- Job: stop the case of a rotary damper from turning, and carry the leaf latch that keeps a rover's panel open.
- Datum: the hinge line, directly above the lid's rear edge. x inboard, y rearward, z up.
- Lid: top at z −8; M3 threads at x 14 and 29, y −12.2. The wall below is flush with the lid's edge.
- Damper on the hinge line: 10 mm diameter, y −15.9 to 5.6. Its front tang is 5 mm across, 3 mm over flats and 3 mm long. Torque 0.2 N m.
- Latch: strip 10 mm wide, centred at y 7.3, top face at z −20, free outboard of x 20, with M3 screws from below at x 24.5 and 32.
- A moving tail at y 5.8 to 8.8 sweeps 22 mm radius outboard and below; inboard it comes down to z −5.
- Panel hinge ends at y −31.
- Outdoors, dust. Two a year.

Damper and latch act on the same tail, so one piece carries both and fixes their positions to each other. It has features at three levels, which at two a year means milling from a 6061 block, from below, then from above, and last from the front for the tang's slot, which is closed above and below.

A 2 mm plate lies on the lid and passes 1 mm under the damper. At its front a 3 mm post rises past the hinge line. A 7.1 × 3.1 mm slot in it takes the tang, with 0.1 mm of play on the flats. The tang's flats are 4 mm wide, so 0.2 N m presses with about 50 N at each edge.

At the rear a block hangs 2.3 mm behind the wall, down to z −20, with both latch screws in its underside. The tail presses the strip down, away from the block, so the strip bends about the edge of the first screw's 5.7 mm head, near x 21.7, and not about the block's outboard face at x 20. The block's top, at z −6, stays at least 1 mm under the closed tail.

The model, in build123d:

```python
"""Damper bracket. Holds the damper's tang on the hinge line and, behind the rear wall, the latch. Origin: on the hinge line, 191.2 forward of the lid's rear edge, so y is 191.2 more here than in the brief"""

from build123d import *

LID_Z = 247
HINGE_Z = 255
PANEL_HALF = 196
KNUCKLE_R = 5
HINGE_PLATE = 2
HINGE_FLOOR = LID_Z + HINGE_PLATE - HINGE_Z
TAIL_Y = PANEL_HALF + 1
TAIL_T = 3
DAMPER_L = 21.5
DAMPER_SLOT = (7.1, 3.1)
DAMPER_SCREWS = [(14, 179), (29, 179)]
DAMPER_POST = TAIL_Y - DAMPER_L - 0.4
LATCH_Z, LATCH_ROOT, LATCH_W, LATCH_Y, LATCH_END = -20, 20, 10, TAIL_Y + TAIL_T / 2, 36
LATCH_SCREWS = [(24.5, LATCH_Y), (32, LATCH_Y)]
CLEAR = {2: 2.4, 2.5: 2.9, 3: 3.4, 4: 4.5, 6: 6.6}  # ISO 273 clearance holes
Z = Vector(0, 0, 1)
DOWN = (Align.CENTER, Align.CENTER, Align.MAX)


def facing(at, out, along=None):
    """A place whose z points out of the work, as a screw's does."""
    return Plane(at, x_dir=along, z_dir=out).location


def holes(places, d, depth):
    """Holes that go in from each place, against its z."""
    with Locations(*places):
        Cylinder(d / 2, depth, align=DOWN, mode=Mode.SUBTRACT)


def outline(corners):
    """A sketch from corners (x, y) or (x, y, radius)."""
    with BuildSketch(mode=Mode.PRIVATE) as sketch:
        points = [c[:2] for c in corners]
        turning = sum(a[0] * b[1] - a[1] * b[0] for a, b in zip(points, points[1:] + points[:1]))
        Polygon(*(points if turning > 0 else points[::-1]), align=None)
        for x, y, radius in (c for c in corners if len(c) == 3):
            fillet(sketch.vertices().sort_by_distance((x, y, 0))[0], radius)
    return sketch.sketch


def pads(points, r):
    """Takes round pads out of the open sketch."""
    with Locations(*points):
        Circle(r, mode=Mode.SUBTRACT)


def block(x, y, z, mode=Mode.ADD):
    """A box between the given limits."""
    with Locations((min(x), min(y), min(z))):
        Box(abs(x[1] - x[0]), abs(y[1] - y[0]), abs(z[1] - z[0]), align=Align.MIN, mode=mode)


front, post, near, far = DAMPER_POST - TAIL_T, 5.5, LATCH_Y - LATCH_W / 2, LATCH_Y + LATCH_W / 2
with BuildPart() as bracket:
    with BuildSketch(Plane.XY.offset(HINGE_FLOOR)):
        add(outline([(-post, front), (LATCH_END, front, 3), (LATCH_END, far), (LATCH_ROOT, far), (LATCH_ROOT, near - 4, 8), (-post, DAMPER_POST + 2)]))
        pads(DAMPER_SCREWS, CLEAR[3] / 2)
    extrude(amount=-HINGE_PLATE)
    block((-post, post), (front, DAMPER_POST), (HINGE_FLOOR, KNUCKLE_R - 1))
    with BuildSketch(Plane.XZ.offset(-DAMPER_POST)):
        SlotOverall(*DAMPER_SLOT)
    extrude(amount=TAIL_T, mode=Mode.SUBTRACT)
    block((LATCH_ROOT, LATCH_END), (near, far), (LATCH_Z, HINGE_FLOOR))
    holes([facing((*p, LATCH_Z), -Z) for p in LATCH_SCREWS], 3, 8)

result = bracket.part
```
